A small brushed motor needs a pinion on its shaft to drive a servo's first gear. z = 0 is the motor's front face.

- Shaft: steel, 1.0 mm, plain and round, ending at z = 1.95.
- Motor boss: 4.0 mm across, up to z = 0.7. It sits in a 4.03 mm hole, through which motor and pinion are inserted together.
- Mating wheel: acetal, 62 teeth, module 0.2, 20°, shift −0.97, tip 12.4 mm, 7.0 mm away, z = 1.0 to 1.8. Reduction 62:9.
- A fixed bridge lies above, at z = 2.15.
- 30,000 rpm unloaded, 2.3 mN·m at stall, with frequent reversals; it must not slip on the shaft.
- Greased, 0 to 40 °C. Quantity: 50,000 a year.

Nine teeth at module 0.2 give a pinion only 2.35 mm over its tips and 1.5 mm at the roots. Round a 1 mm shaft that leaves a wall of 0.25 mm. A plastic wall that thin would relax and slip, so the pinion is brass.

The bore is 0.985 mm, which gives 0.015 mm of interference and needs no flat or glue. A 0.1 mm chamfer at one end starts it on the shaft.

It is 1.1 mm long, from z = 0.85 to 1.95. That covers the 0.8 mm wheel with 0.15 mm to spare at each side, clears the motor's boss and stays 0.2 mm below the bridge. The tooth shift of +0.5 thickens the roots.

Teeth this fine are awkward to hob one piece at a time. Drawn pinion wire already has them, so each piece is faced, drilled and parted off, then reamed to fit.

CAD program (FreeCAD, mm):

```python
"""Motor pinion. Pressed on the motor's shaft, chamfered end first; that end is z = 0 here and lies 0.85 above the motor's front face"""

import math
import FreeCAD as App
import Part
from FreeCAD import Vector


class Mesh:
    def __init__(self, centres, module, pinion, wheel, pinion_d, wheel_d, pinion_shift, wheel_shift):
        self.centres = centres
        self.module = module
        self.pinion = pinion
        self.wheel = wheel
        self.pinion_d = pinion_d
        self.wheel_d = wheel_d
        self.pinion_shift = pinion_shift
        self.wheel_shift = wheel_shift


LEAD_IN = 0.3
FINE_CENTRES = 7.0
MESH_1 = Mesh(FINE_CENTRES, 0.2, 9, 62, 2.35, 12.4, 0.5, -0.97)  # contact ratio 1.38, or 1.21 with all bore play taken up; 2.6 N at stall
PRESSURE_ANGLE = 20
PINION_ROOT_GAP = 0.25
BACKLASH = 0.03  # between the teeth of pinion and wheel; each gives half of it
PINION_L = 1.1
PINION_BORE = 0.985
PINION_CHAMFER = 0.1


def tan(degrees):
    return math.tan(math.radians(degrees))


def polar(radius, radians):
    return Vector(radius * math.cos(radians), radius * math.sin(radians), 0)


def lead_in(x, y, z, d, way, size=LEAD_IN):
    """The chamfer at the mouth of a hole that runs from z up (way 1) or down (way -1)."""
    return Part.makeCone(d / 2 + size, d / 2, size, Vector(x, y, z), Vector(0, 0, way))


def spur(module, teeth, shift, tip_r, root_r, turn):
    """Involute spur gear with a tooth at the angle turn; radial flanks below the base circle, and a full round in each root."""
    pitch_r, step = module * teeth / 2, 2 * math.pi / teeth
    base_r = pitch_r * math.cos(math.radians(PRESSURE_ANGLE))
    thickness = module * (math.pi / 2 + 2 * shift * tan(PRESSURE_ANGLE)) - BACKLASH / 2

    def lean(r):
        return math.acos(min(base_r / r, 1))

    def half(r):
        return thickness / (2 * pitch_r) + math.tan(lean(pitch_r)) - lean(pitch_r) - math.tan(lean(r)) + lean(r)

    # The flank ends at foot_r, where the round that reaches down to root_r touches it
    foot_r = root_r
    for _ in range(30):
        gap = step / 2 - half(foot_r)
        foot_r += root_r - foot_r * (math.cos(lean(foot_r)) - math.sin(gap)) / math.cos(gap + lean(foot_r))
    start_r = base_r if base_r > foot_r + module / 10 else foot_r
    radii = [start_r + (tip_r - start_r) * (k / 5) ** 1.5 for k in range(6)]
    foot = half(foot_r)

    def flank(at, side):
        """The edges of one side of a tooth, from foot to tip."""
        curve = Part.BSplineCurve()
        curve.interpolate([polar(r, at + side * half(r)) for r in radii])
        if foot_r < start_r:
            line = Part.makeLine(polar(foot_r, at + side * foot), polar(start_r, at + side * foot))
            return [line, curve.toShape()]
        return [curve.toShape()]

    edges = []
    for k in range(teeth):
        at = math.radians(turn) + k * step
        edges += flank(at, -1)
        edges.append(Part.Arc(*[polar(tip_r, at + side * half(tip_r)) for side in (-1, 0, 1)]).toShape())
        edges += reversed(flank(at, 1))
        edges.append(Part.Arc(polar(foot_r, at + foot), polar(root_r, at + step / 2), polar(foot_r, at + step - foot)).toShape())
    return Part.Face(Part.Wire(edges))


def pinion(mesh, toward):
    """A mesh's pinion, with a tooth toward its wheel."""
    root_r = mesh.centres - mesh.wheel_d / 2 - PINION_ROOT_GAP * mesh.module
    return spur(mesh.module, mesh.pinion, mesh.pinion_shift, mesh.pinion_d / 2, root_r, toward)


gear = pinion(MESH_1, 0).extrude(Vector(0, 0, PINION_L))
gear = gear.cut(Part.makeCylinder(PINION_BORE / 2, PINION_L))
gear = gear.cut(lead_in(0, 0, 0, PINION_BORE, 1, PINION_CHAMFER))

result = gear
Part.show(result)
```
